- Connects a soft air tube of 3 mm bore to a miniature gripper.
- Port: M5 x 0.8 with a flat face at least 7.4 mm across. The shallowest port is 6.3 mm deep, and a piston rests at its end.
- Gasket: 4 mm bore, 7 mm outside, 0.6 mm thick, squeezed to 0.5 mm. It must not drop off before the fitting is screwed in.
- The tube is pushed on by hand and must stay on at 0.8 MPa while the robot arm moves.
- No more than 10 mm may stand out behind the port.
- Warm, oily air; 9,000 a year.

The tube should go on by hand but not come off. The tip is 2.8 mm, so it enters the 3 mm bore freely. Two barbs then stretch the tube to 4.2 mm and bite with square rear edges, and between them the stem drops to 3.2 mm. A 2 mm bore leaves 0.6 mm of wall in the stem.

The threaded end is 6.3 mm long. With 0.5 mm of gasket under the hexagon it reaches 5.8 mm into the port and stays 0.5 mm short of the piston. Behind the thread a relief of 3.8 mm diameter holds the gasket, whose 4 mm bore cannot fall back over the M5 thread.

The hexagon is 7 mm across flats, as wide as the gasket, and 2 mm thick, so the whole fitting stands out 8.5 mm. Turning it from hexagon bar leaves no flats to mill. C360 brass cuts cleanly at this size, and nickel plating finishes it.

CAD program (build123d, mm):

```python
"""Barb."""

from math import radians, tan
from types import SimpleNamespace as Sizes
from build123d import *

PORT_THREAD = 5
THREAD_CHAMFER = 0.5
BARB = Sizes(af=7, hex=2, length=8, stem=3.2, crest=4.2, pitch=2.2, neck=0.8, land=0.3, root=0.5,
             bore=2, thread=6.3, relief_d=3.8, relief=1.2)


def barb_profile():
    """(r, z) of the stem with its two barbs, from the tip to the hexagon."""
    b, stem, top = BARB, BARB.stem / 2, BARB.crest / 2
    first, second = b.pitch - b.length, 2 * b.pitch - b.length
    return [(stem - 0.2, -b.length), (top, first - b.land), (top, first), (stem, first), (stem, first + b.neck), (top, second - b.land),
            (top, second), (stem, second), (stem, -b.hex - b.root), (stem + b.root, -b.hex)]


b, r, corner = BARB, PORT_THREAD / 2, BARB.af / 2 + 0.6
with BuildPart() as part:
    with BuildSketch(Plane.XZ):
        Polygon((b.bore / 2, -b.length), *barb_profile(), (b.af / 2, -b.hex), (corner, -b.hex + 0.6 * tan(radians(30))), (corner, 0),
                (b.relief_d / 2, 0), (b.relief_d / 2, b.relief), (r, b.relief), (r, b.thread - THREAD_CHAMFER), (r - THREAD_CHAMFER, b.thread), (b.bore / 2, b.thread))
    revolve(axis=Axis.Z)
    with BuildSketch():
        RegularPolygon(b.af / 2, 6, major_radius=False)
    extrude(amount=b.length, both=True, mode=Mode.INTERSECT)

result = part.part
```
